Two covers close a hub motor and carry the wheel on its axle, 20,000 a year; one design should serve both ends, and it must keep out splashes and look finished. Measured outward from the wheel's middle, the cover meets a steel ring at 14.5 mm, 98 mm outside and 82 mm inside (80 mm at one end), with six M3 threads on a 92 mm circle and an O-ring in its face; it holds a 32 × 9 mm bearing from 17 to 26 mm, loaded with up to 513 N radially and 240 N axially, then a 20 × 3 mm shaft seal, and at one end of the wheel also an encoder magnet, 35 mm outside, 30 mm inside and 3 mm thick, against the bearing's inner side. From 12.1 mm outward the steel ring is bare and the tyre round it has a 102.4 mm bore, standing coils and boards reach 20.5 mm out between radii 22.4 and 34 mm, coil ends and Hall sensor legs beyond them slope from 18 mm out at radius 35 mm to 14.7 mm at radius 37.4 mm, and a fork plate stands at 32 mm.

The shape is a shallow cup with a bearing boss, which A380 die casting gives at low weight. Lip, bearing seat and seal seat are then turned in one chucking, so the rotor runs true. Black paint finishes it.

A lip 2.2 mm deep fits over the ring with 0.05 mm of play and centres the cover; the screws only clamp. The 3 mm flange is 102 mm across, inside the tyre's bore, and countersunk so that the heads lie flush.

The cup's cone has a 2 mm wall and its face 2.5 mm, with six low ribs between boss and cone. The inside of the face is at 25.5 mm, well clear of the boards. The boss ends at 29.5 mm, 2.5 mm from the fork.

The bearing bore is 31.98 mm for a press fit, since the outer ring turns under load. Retaining compound keeps it fast when the aluminium is warm. A 0.5 mm relief keeps the face off the inner ring. A shallow 35.06 mm recess centres the encoder magnet, and stays empty on the other cover.

The model, in CadQuery:

```python
"""Cover."""

from math import cos, radians, tan
import cadquery as cq

RING_OD = 98
RING_L = 29
SCREWS, SCREW_CIRCLE = 6, 92
M3_CLEAR = 3.4
M3_SINK_D = 6.72
CONE_D, CONE_ANGLE, FACE_Z, EDGE_R = 77, 19, 28, 2
BOSS_D, BOSS_Z, BOSS_EDGE_R = 38, 29.5, 0.8
FLANGE_D, FLANGE_T, FLANGE_CHAMFER = 102, 3, 0.3
COVER_WALL, CONE_WALL, COVER_FILLET, COVER_DRAFT = 2.5, 2, 1.5, 3
LIP_L, LIP_PLAY, LIP_CHAMFER = 2.2, 0.05, 0.3  # the lip centres the cover on the ring's outside
RECESS_D = 80  # room for the end turns and the Hall sensors' legs
NEST_OD, NEST_Z = 37.2, 16.4  # the inner bearing boss
RIBS, RIB_W, RIB_H, RIB_R = 6, 2, 1.2, 0.7
RELIEF_D, RELIEF_DEPTH = 27, 0.5  # clears the bearing's inner ring
COVER_STOCK, COVER_GRIP = 0.5, 4.5  # cast on for machining, and on the lip for the first chucking
LEAD_IN = 0.4
BEARING_OD = 32
BEARING_W = 9
BEARING_Z = 17
BEARING_BORE = BEARING_OD - 0.02
SEAL_OD = 20
CODE_OD = 35
CODE_PLAY = 0.06
FLANGE_Z = RING_L / 2
CONE_Z = FLANGE_Z + FLANGE_T
LIP_Z = FLANGE_Z - LIP_L
BEARING_END = BEARING_Z + BEARING_W


def slope(degrees):
    return tan(radians(degrees))


def corner(point):
    """Selects the sketch's vertex that lies at this point."""
    return cq.NearestToPointSelector((point[0], point[1], 0))


def cone_r(z):
    """Outside radius of the cover's cup at z."""
    return CONE_D / 2 - (z - CONE_Z) * slope(CONE_ANGLE)


def cover_casting():
    """The cover as it leaves the die, which parts round the lip."""
    draft, floor, parting = slope(COVER_DRAFT), FACE_Z - COVER_WALL, LIP_Z + COVER_STOCK
    rim, tip, nest, seat = FLANGE_D / 2 + COVER_STOCK, LIP_Z - COVER_GRIP, NEST_Z - COVER_STOCK, BEARING_END - COVER_STOCK
    lip, bore, hole = RING_OD / 2 - COVER_STOCK, BEARING_OD / 2 - COVER_STOCK / 2, SEAL_OD / 2 - COVER_STOCK
    face, recess, wall = FLANGE_Z - COVER_STOCK, CONE_Z - CONE_WALL, CONE_WALL / cos(radians(CONE_ANGLE))
    cup_root, cup_edge = (CONE_D / 2, CONE_Z), (cone_r(FACE_Z), FACE_Z)
    boss_edge = (BOSS_D / 2 - (BOSS_Z - FACE_Z) * slope(10), BOSS_Z)
    knee, lip_root = (cone_r(recess) - wall, recess), (lip - (face - tip) * draft, face)
    cup_corner, nest_root = (cone_r(floor) - wall, floor), (NEST_OD / 2 + (floor - NEST_Z) * draft, floor)
    seat_corner = (bore - (seat - nest) * draft, seat)

    outline = [
        (rim, parting), (rim - (CONE_Z - parting) * draft, CONE_Z), cup_root, cup_edge, (BOSS_D / 2, FACE_Z), boss_edge,
        (hole - (BOSS_Z - seat) * draft, BOSS_Z), (hole, seat), seat_corner, (bore, nest),
        (NEST_OD / 2, nest), nest_root, cup_corner, knee, (RECESS_D / 2, recess), (RECESS_D / 2 + 1, face),
        lip_root, (lip, tip), (rim - (parting - tip) * draft / 2, tip),
    ]
    section = cq.Sketch().polygon(outline + outline[:1])
    for point, radius in [
        (cup_edge, EDGE_R),
        (boss_edge, BOSS_EDGE_R),
        (cup_root, COVER_FILLET),
        (cup_corner, COVER_FILLET),
        (nest_root, COVER_FILLET),
        (knee, COVER_FILLET + CONE_WALL),
    ]:
        section = section.reset().vertices(corner(point)).fillet(radius)
    for point in (lip_root, seat_corner):
        section = section.reset().vertices(corner(point)).chamfer(COVER_STOCK)
    casting = cq.Workplane("XZ").placeSketch(section.reset()).revolve(360, (0, 0, 0), (0, 1, 0))

    flank = [(RIB_W / 2 - RIB_H * slope(2 * COVER_DRAFT), floor - RIB_H), (RIB_W / 2, floor + 0.05), (RIB_W, floor + 0.05), (RIB_W, floor + 0.2)]
    profile = (
        cq.Sketch()
        .polygon(flank + [(-y, z) for y, z in flank[::-1]] + flank[:1])
        .vertices(corner((RIB_W / 2, floor))).fillet(RIB_R).reset()
        .vertices(corner((-RIB_W / 2, floor))).fillet(RIB_R).reset()
    )
    rib = (
        cq.Workplane("YZ")
        .workplane(offset=NEST_OD / 2 - 0.5)
        .placeSketch(profile)
        .extrude(cone_r(floor) - 1 - NEST_OD / 2)
    )
    for k in range(RIBS):
        casting = casting.union(rib.rotate((0, 0, 0), (0, 0, 1), k * 360 / RIBS))
    return casting


lip, relief = (RING_OD + LIP_PLAY) / 2, BEARING_END + RELIEF_DEPTH
rim, code, bore, seal, c = FLANGE_D / 2, (CODE_OD + CODE_PLAY) / 2, BEARING_BORE / 2, SEAL_OD / 2, FLANGE_CHAMFER

# rim, lip and flange face are turned
turned = (
    cq.Workplane("XZ")
    .polyline([
        (rim - c - 1, CONE_Z + 1), (rim, CONE_Z - c), (rim, LIP_Z), (lip + LIP_CHAMFER, LIP_Z), (lip, LIP_Z + LIP_CHAMFER), (lip, FLANGE_Z),
        (RECESS_D / 2, FLANGE_Z), (RECESS_D / 2, 0), (rim + 2, 0), (rim + 2, CONE_Z + 1),
    ])
    .close()
    .revolve(360, (0, 0, 0), (0, 1, 0))
)

# seats of encoder ring, bearing and lip seal
seats = (
    cq.Workplane("XZ")
    .polyline([
        (0, 0), (NEST_OD / 2 + 1, 0), (NEST_OD / 2 + 1, NEST_Z), (code, NEST_Z), (code, BEARING_Z), (bore + LEAD_IN, BEARING_Z),
        (bore, BEARING_Z + LEAD_IN), (bore, BEARING_END), (RELIEF_D / 2, BEARING_END), (RELIEF_D / 2, relief), (seal, relief),
        (seal, BOSS_Z - LEAD_IN), (seal + LEAD_IN + 1, BOSS_Z + 1), (0, BOSS_Z + 1),
    ])
    .close()
    .revolve(360, (0, 0, 0), (0, 1, 0))
)

cover = (
    cover_casting()
    .cut(turned)
    .cut(seats)
    .copyWorkplane(cq.Workplane("XY", origin=(0, 0, CONE_Z)))
    .polarArray(SCREW_CIRCLE / 2, 0, 360, SCREWS)
    .cskHole(M3_CLEAR, M3_SINK_D, 90, FLANGE_T + 1)
)

result = cover
```
